One side of a fork carries a swinging drive head by a 15 mm trunnion in a flanged bush (17 mm outside, 9 mm long, flange 23 x 1 mm) and takes the head's friction lock: leaves of 52 mm press on its inner face with 2.9 kN, a 25 mm disc spring bears on its outer face, and up to 92 N m come in through a 5 mm dowel at 29 mm radius, 45° from the forearm. The head's boss, 23.4 mm across, ends 1.1 mm short of the inner face. From the trunnion's axis, the crosshead that holds it has two M5 threads 53 mm toward the forearm and 11.5 mm to each side, and two 5 mm dowels at 48.5 and 21 mm; a notch in it for a lead, 12 mm wide, runs from 44 to 56 mm. The M3 screw of the wrist's cover comes in from outside, 29 mm toward the forearm and 23 mm to the side away from the leaves' dowel. A 6 mm sensor must face a ring magnet of 28 to 38 mm outside the fork and send its lead to the forearm, and the clamp must still reach the leaves when they have worn; ten a year.

The lock squeezes this plate from both faces, so it hardly bends. It is milled from 7075, 9 mm thick, which is the bush's length. The leaf dowel pushes with 92 / 0.029 = 3.2 kN on 5 × 9 mm, 70 MPa on average but several times that at the inner edge, to be tested. From the same 92 N m the crosshead's dowels, 42 mm apart, take 2.2 kN each.

The outline is a 72 mm round behind the leaves that runs straight into the foot. The bush is sunk until its flange stands 0.5 mm out, enough to centre the last leaf, and keeps clear of the head's boss as the leaves wear.

The sensor's hole lies at 16.5 mm radius, the middle of the magnet's ring, and clears the disc spring by about 1 mm. Its lead runs in a groove 4 mm wide and deep in the inner face, under the leaves. The M5 heads are countersunk.

The model, in CadQuery:

```python
"""Lock cheek. x runs along the trunnion's axis from the middle of the fork, so the inner face lies at x = 37.6; the forearm is toward -z."""

import math
import cadquery as cq

LEAVES = 12
LEAF_T = 0.8
LEAF_DOWEL = 5
LEAF_DOWEL_R = 29
LEAF_ANGLES = (51, 45)
SENSOR_D = 6
CAP_SCREW = (23, -29)
CASE_X = 28
FORK_IN, CHEEK_D = CASE_X + LEAVES * LEAF_T, 72
FORK_T = 9
CROSSHEAD_Y = 25.5
CROSSHEAD_Z = (-44, -60)
CHEEK_SCREW, CHEEK_DOWEL = (11.5, -53), (21, -48.5)
WRIST_BUSH = (15, 17, 9, 23, 1)
LOCK_BUSH_RECESS = 0.5
WRIST_SENSOR_R = 16.5
CLEARANCE = {3: 3.4, 4: 4.5, 5: 5.5, 6: 6.6, 8: 9, 10: 11}
SUNK_HEAD = {3: 6.72, 4: 8.96, 5: 11.2, 6: 13.44}
REAM_LEAD, SEAT_LEAD = 0.3, 0.5


def polar(r, angle):
    return r * math.cos(math.radians(angle)), r * math.sin(math.radians(angle))


def pair(y, z):
    return [(-y, z), (y, z)]


def cheek_blank():
    r, tail = CHEEK_D / 2, CROSSHEAD_Z[1]
    corner = (CROSSHEAD_Y - 2, tail)
    tangent = polar(r, math.degrees(math.atan2(corner[1], corner[0]) + math.acos(r / math.hypot(*corner))))
    return (
        cq.Workplane("YZ", origin=(FORK_IN, 0, 0))
        .moveTo(-tangent[0], tangent[1])
        .lineTo(-corner[0], tail)
        .lineTo(*corner)
        .lineTo(*tangent)
        .threePointArc((0, r), (-tangent[0], tangent[1]))
        .close()
        .extrude(FORK_T)
        .edges("|X").edges("<Z").fillet(8)
    )


# Both planes face out of the plate; on the inner one, local x runs toward -y.
inner = cq.Workplane(cq.Plane(origin=(FORK_IN, 0, 0), xDir=(0, -1, 0), normal=(-1, 0, 0)))
outer = cq.Workplane("YZ", origin=(FORK_IN + FORK_T, 0, 0))

along, aside = polar(LEAF_DOWEL_R, LEAF_ANGLES[1])
CHEEK_LEAF_DOWEL = (aside, -along)
LEAD_GROOVE = (4, 4, 52)  # width, depth, end

width, deep, end = LEAD_GROOVE
plate = cheek_blank()

# A bored seat with its lead-in, below the bush's recess
plate = (
    plate.copyWorkplane(inner)
    .circle((WRIST_BUSH[3] + 1) / 2)
    .cutBlind(-LOCK_BUSH_RECESS)
    .copyWorkplane(inner.workplane(offset=-LOCK_BUSH_RECESS))
    .pushPoints([(0, 0)])
    .cskHole(WRIST_BUSH[1], WRIST_BUSH[1] + 2 * SEAT_LEAD, 90)
)

plate = (
    plate.copyWorkplane(inner)
    .pushPoints([(0, -(WRIST_SENSOR_R + end) / 2)])
    .slot2D(end - WRIST_SENSOR_R + width, width, 90)
    .cutBlind(-deep)
)

# Clearance and countersinks for ISO 10642 screws, cap screw and sensor
plate = (
    plate.copyWorkplane(outer)
    .pushPoints(pair(*CHEEK_SCREW))
    .cskHole(CLEARANCE[5], SUNK_HEAD[5], 90)
    .copyWorkplane(outer)
    .pushPoints([CAP_SCREW])
    .hole(3)
    .copyWorkplane(outer)
    .pushPoints([(0, -WRIST_SENSOR_R)])
    .hole(SENSOR_D + 0.1)
)

# The leaf dowel's hole is reamed under size, to grip an m6 dowel pin.
pin_d = LEAF_DOWEL - 0.02
plate = (
    plate.copyWorkplane(inner)
    .pushPoints(pair(*CHEEK_DOWEL))
    .cskHole(5.02, 5.02 + 2 * REAM_LEAD, 90)
    .copyWorkplane(inner)
    .pushPoints([CHEEK_LEAF_DOWEL])
    .cskHole(pin_d, pin_d + 2 * REAM_LEAD, 90)
)

result = plate
```
